Owners of this graphics enclosure take the lid off by hand to reach the card. It covers the right half of the top and the upper right side. Datum: middle of the case's lower rear edge; x right, y forward, z up, in mm. Outline 198 wide, 234 high, 382 deep.

- It rests at z 232.8 on a 1 mm thick rail (x up to 16) and on a seat at the front (x 20 to 84).
- The rail has slots at x 2.3 to 5.4, y 70 to 102.7, 190 to 222.7 and 310 to 342.7; the shut lid should hide most of their length.
- The front wall's right flange, x 96.6 to 97.6, has its rear edge at y 368.3. Above z 211.7 a prong reaches back to y 362.8, its underside rising at 20 degrees toward the rear.
- The rear panel's outer face is at y 1.2, with an M3 nut at x 84.5, z 203.5.
- A side panel below ends at z 174.2 and must be trapped.

Cards reach z 175. A hand leans with 150 N at (25, 191). 20,000 a year.

Sliding home and one screw is the simplest closure here: the slide engages every hold at once and the screw only stops it from going back. The lid is 1.2 mm DC01 steel, pierced, lanced and blanked in a die, folded on a brake and powder coated.

Three hooks, 12 mm long with 8 mm toes, drop through the rail's slots. Pushed forward, the toes reach 7.3 mm under solid rail, and their 20 degree slope leads them in. The hooks stand 1 mm back from the lid's edge, so the edge covers the 18.2 mm of each slot that lie behind the hook. At the hook and its reliefs the edge is cut away for 19.8 mm, and the hook itself fills most of the slot there.

At the front a tab lanced from the skirt, bent in by 30 degrees, goes behind the wall's flange and 0.5 mm under the prong's sloping underside. At z 208 it is above any card.

The rear flange stops on the rear panel, and an ear beside it takes the thumbscrew through a 4.5 mm hole. The skirt ends at z 175, 0.8 mm over the side panel. The two free corners of the top are rounded to 2 mm for the hand.

The model, in FreeCAD:

```python
"""Lid."""

import FreeCAD as App
import Part
from FreeCAD import Vector
from math import cos, radians, sin, sqrt, tan

WIDTH, HEIGHT = 198, 234
DEPTH = 382
SKIN = 1.2
WALL = 1.0
CORNER = 10 + SKIN  # the covers' flanges stop at this radius, with no lip drawn round it
SIDE = WIDTH / 2
EDGE = 2 * SKIN  # outer radius of a cover's flange
LID_LIP = 8.8
SEAM = 175
LID_EDGE = 2
LID_LIP_START = 10
EAR_X, EAR_TOP, EAR_KNEE, EAR_FOOT = 79, 208.7, 199, 94
THUMB, THUMB_CLEAR, BLUNT = (84.5, 203.5), 4.5, 2  # BLUNT: radius of the corners that a hand meets
POST = 12.5
HOOKS = (90, 210, 330)
HOOK = 12
TOE = 8
HOOK_DROP = 8
HOOK_SLOPE = 20
HOOK_X, TOE_RELIEF = LID_EDGE + 1, 6  # the hooks stand back from the lid's edge, so that it covers most of each slot
LANCE_W, LANCE_L, LANCE_RISE = 7, 10, 30
LANCE_BITE = SKIN / 2 * tan(radians(LANCE_RISE / 2)) + (SKIN + WALL) / tan(radians(LANCE_RISE))  # so far from its root a tab wedges on a wall
LID_LANCE = (DEPTH - SKIN - POST - LANCE_BITE - 1.3, 208)  # above the tallest card, with 0.5 of play at the wall
RELIEF = 1.8
X, Y, Z = Vector(1, 0, 0), Vector(0, 1, 0), Vector(0, 0, 1)


def prism(points, depth):
    """The closed polygon through points, extruded by the vector depth."""
    return Part.Face(Part.makePolygon(points + points[:1])).extrude(depth)


def flange(start, end, web, way, leg, radius=EDGE, tip=1.5):
    """A square bend along the outer corner from start to end, with its leg.

    web and way point along the sheet that it leaves and along the leg; leg lists its free corners as (along, out),
    and a corner's third number is a radius of its own.
    """
    start, run = Vector(*start), Vector(*end) - Vector(*start)
    inner, diagonal = radius - SKIN, sqrt(0.5)

    centre = start + (web + way) * radius
    outer_arc = [centre - web * radius, centre - (web + way) * (radius * diagonal), centre - way * radius]
    inner_arc = [centre - way * inner, centre - (web + way) * (inner * diagonal), centre - web * inner]
    profile = Part.Wire([
        Part.Arc(*outer_arc).toShape(),
        Part.makeLine(outer_arc[2], inner_arc[0]),
        Part.Arc(*inner_arc).toShape(),
        Part.makeLine(inner_arc[2], outer_arc[0]),
    ])
    bend = Part.Face(profile).extrude(run)

    direction = run * (1 / run.Length)
    outline = [(0, radius), *[c[:2] for c in leg], (run.Length, radius)]
    sheet = prism([start + direction * along + way * out for along, out in outline], web * SKIN)
    for along, out, blunt in [(*c, tip)[:3] for c in leg]:
        if blunt:
            middle = start + direction * along + way * out + web * (SKIN / 2)
            edge = min(sheet.Edges, key=lambda e: e.CenterOfMass.distanceToPoint(middle))
            sheet = sheet.makeFillet(blunt, [edge])
    return bend.fuse(sheet)


flat, top, root = SIDE - CORNER, HEIGHT - CORNER, HOOK_X + EDGE
ear = [(0, LID_LIP), (top - EAR_TOP, LID_LIP, 0.6), (top - EAR_TOP, SIDE - EAR_X), (top - EAR_KNEE, SIDE - EAR_X), (top - SEAM, SIDE - EAR_FOOT)]
hook = [(0, HOOK_DROP), (HOOK + TOE, HOOK_DROP), (HOOK + TOE, EDGE + TOE * tan(radians(HOOK_SLOPE)))]

lid = Part.makeBox(flat - LID_EDGE, DEPTH - EDGE, SKIN, Vector(LID_EDGE, EDGE, HEIGHT - SKIN))
corners = [e for e in lid.Edges if e.BoundBox.XMax < LID_EDGE + 0.1 and e.BoundBox.ZLength > SKIN / 2]
lid = lid.makeFillet(BLUNT, corners)
skirt = [(0, HEIGHT - SEAM, 0), (DEPTH - EDGE, HEIGHT - SEAM)]  # it stands over both end flanges of the side panel
lip = [(0, LID_LIP), (flat - LID_LIP_START, LID_LIP)]
lid = (
    lid.fuse(flange((SIDE, EDGE, HEIGHT), (SIDE, DEPTH, HEIGHT), X * -1, Z * -1, skirt, CORNER, tip=SKIN / 2))
    .fuse(flange((LID_LIP_START, 0, HEIGHT), (flat, 0, HEIGHT), Y, Z * -1, lip))
    .fuse(flange((SIDE, 0, top), (SIDE, 0, SEAM), Y, X * -1, ear))
)
lid = lid.cut(Part.makeCylinder(THUMB_CLEAR / 2, 4 * SKIN, Vector(THUMB[0], -2 * SKIN, THUMB[1]), Y))

for y in HOOKS:  # the sloping toes lead in under the rail and keep the lid down
    outline = [
        (LID_EDGE, -RELIEF),
        (root + SKIN, -RELIEF),
        (root + SKIN, 0),
        (root, 0),
        (root, HOOK),
        (root + SKIN, HOOK),
        (root + SKIN, HOOK + TOE_RELIEF),
        (LID_EDGE, HOOK + TOE_RELIEF),
    ]
    slot = prism([Vector(u, y + v, HEIGHT - SKIN) for u, v in outline], Z * SKIN)
    lid = lid.cut(slot).fuse(flange((HOOK_X, y, HEIGHT), (HOOK_X, y + HOOK, HEIGHT), X, Z * -1, hook, tip=1))

# a tab cut from the side and bent inward; its root lies in the sheet's middle
section = Vector(SIDE - SKIN / 2, LID_LANCE[0], LID_LANCE[1] - LANCE_W / 2)
half, turn = SKIN / 2, radians(LANCE_RISE)
mitre = half * tan(turn / 2)
along = Vector(cos(turn), sin(turn), 0) * LANCE_L
out = Vector(-sin(turn), cos(turn), 0) * half
opening = Part.makeBox(SKIN, LANCE_L, LANCE_W, section - X * half)
outline = [
    (-mitre, -half),
    (mitre, -half),
    (along.x - out.x, along.y - out.y),
    (along.x + out.x, along.y + out.y),
    (-mitre, half),
]
tab = prism([section + Y * u - X * v for u, v in outline], Z * LANCE_W)
lid = lid.cut(opening).fuse(tab)

result = lid.removeSplitter()
Part.show(result)
```
